The vertical slide of a small router needs cushions where it meets the plates above and below. Those plates are 148 mm apart, the slide's two ball bushes are 61 long and 23 across, and 80 mm of travel must be kept. The bushes run on 13 mm shafts and have end faces that are rings from 19 to 22 mm. At the lower end a stalled drive and the slide's weight press with 732 N in all, on two cushions. Oil gets on them, and 3,200 are used a year.

Only (148 - 61 - 80)/2 = 3.5 mm is free at each end. I use 2.5, which leaves 82 of travel.

A ring that short would have little to grip a shaft with, so it is bonded to the end of the bush and travels with it. Its bore is therefore 14, clear of the 13 mm shaft, and its outside is 23, like the bush.

Each ring takes 366 N on the bush's narrow end face, about 97 mm², or nearly 4 N/mm². That calls for a hard, oil-proof rubber: polyurethane, cut from tube.

The model, in OpenSCAD:

```openscad
// Z buffer.

$fn = 96;

CARRIAGE_Z = 198;
CARRIAGE_TOP = 368;
TOP_T = 12;
BOTTOM_T = 10;
Z_TRAVEL = 82;
Z_SHAFT_D = 13;
Z_BUSH_D = 23;
Z_BUSH_L = 61;
FLOOR_Z = CARRIAGE_Z + BOTTOM_T;
CEILING_Z = CARRIAGE_TOP - TOP_T;
Z_BUFFER_L = (CEILING_Z - FLOOR_Z - Z_BUSH_L - Z_TRAVEL) / 2;
outside = Z_BUSH_D;
inside = Z_SHAFT_D + 1;
length = Z_BUFFER_L;

linear_extrude(height = length)
    difference() {
        circle(d = outside);
        circle(d = inside);
    }
```
